Operators of a dispensing robot press eighteen keys beside a small display on a sloping steel panel. This part gives that area a clean, wipeable face.

Measured from the display's centre, right and up the slope:

- Display: visible area 64.5 x 14.5 mm.
- Key caps: 10.5 mm diameter, standing 1.1 mm above the steel. Six columns start at x = 61.5, 17.2 mm apart; rows are at 11.6, -1.6 and -14.8.
- The steel has 11.5 mm holes round the caps.
- Six flush fastener heads of 4.2 mm, at x = -36.5, 47.5 and 159.5, y = ±20.4, must be hidden.
- The panel is flat from 25 mm above to 28 mm below the centre. A stop button begins 54 mm to the left.
- Caps must stay proud and move freely.
- Yearly need: 200.

The caps come through the face, so this part needs no flexing key domes; a flat film does it. I use 0.5 mm PET, which leaves the caps 0.6 mm proud, and glue it to the panel.

The outline is 211 x 48 mm with 3 mm corners. Its height comes from the fastener heads: they reach 22.5 mm either side of the display's centre, and the film covers them by about 1 mm at the top and 2 mm at the bottom while staying on the flat.

The key holes are 11.5 mm like those in the steel, half a millimetre clear round each cap. Between rows that leaves 1.7 mm of film, which the steel behind supports. The display's window is 66 x 16 mm, just larger than the visible area. A laser cuts outline, window and holes together, so 200 a year need no cutting die.

The model, in OpenSCAD:

```openscad
// Overlay. The origin is on the sloping panel's upper edge, at the robot's middle;
// the display's centre is LCD_AT. x runs right, y up the slope, and z = 0 is the steel's face.

$fn = 96;
eps = 0.01;

OVERLAY_AT = [-133.5, -28.4];
OVERLAY_SIZE = [211, 48];
OVERLAY_T = 0.5;
LCD_AT = [-193.5, -27.8];
LCD_WINDOW = [66, 16];
KEY_HOLE = 11.5;
KEYS = [for (j = [0:2], i = [0:5]) [-132 + 17.2 * i, -16.2 - 13.2 * j]];


module window(at, size, r) {
    translate(at)
        offset(r = r)
            square([size[0] - 2 * r, size[1] - 2 * r], center = true);
}


difference() {
    linear_extrude(height = OVERLAY_T)
        window(OVERLAY_AT, OVERLAY_SIZE, 3);

    translate([0, 0, -eps])
        linear_extrude(height = OVERLAY_T + 2 * eps) {
            window(LCD_AT, LCD_WINDOW, 1);
            for (p = KEYS)
                translate(p)
                    circle(d = KEY_HOLE);
        }
}
```
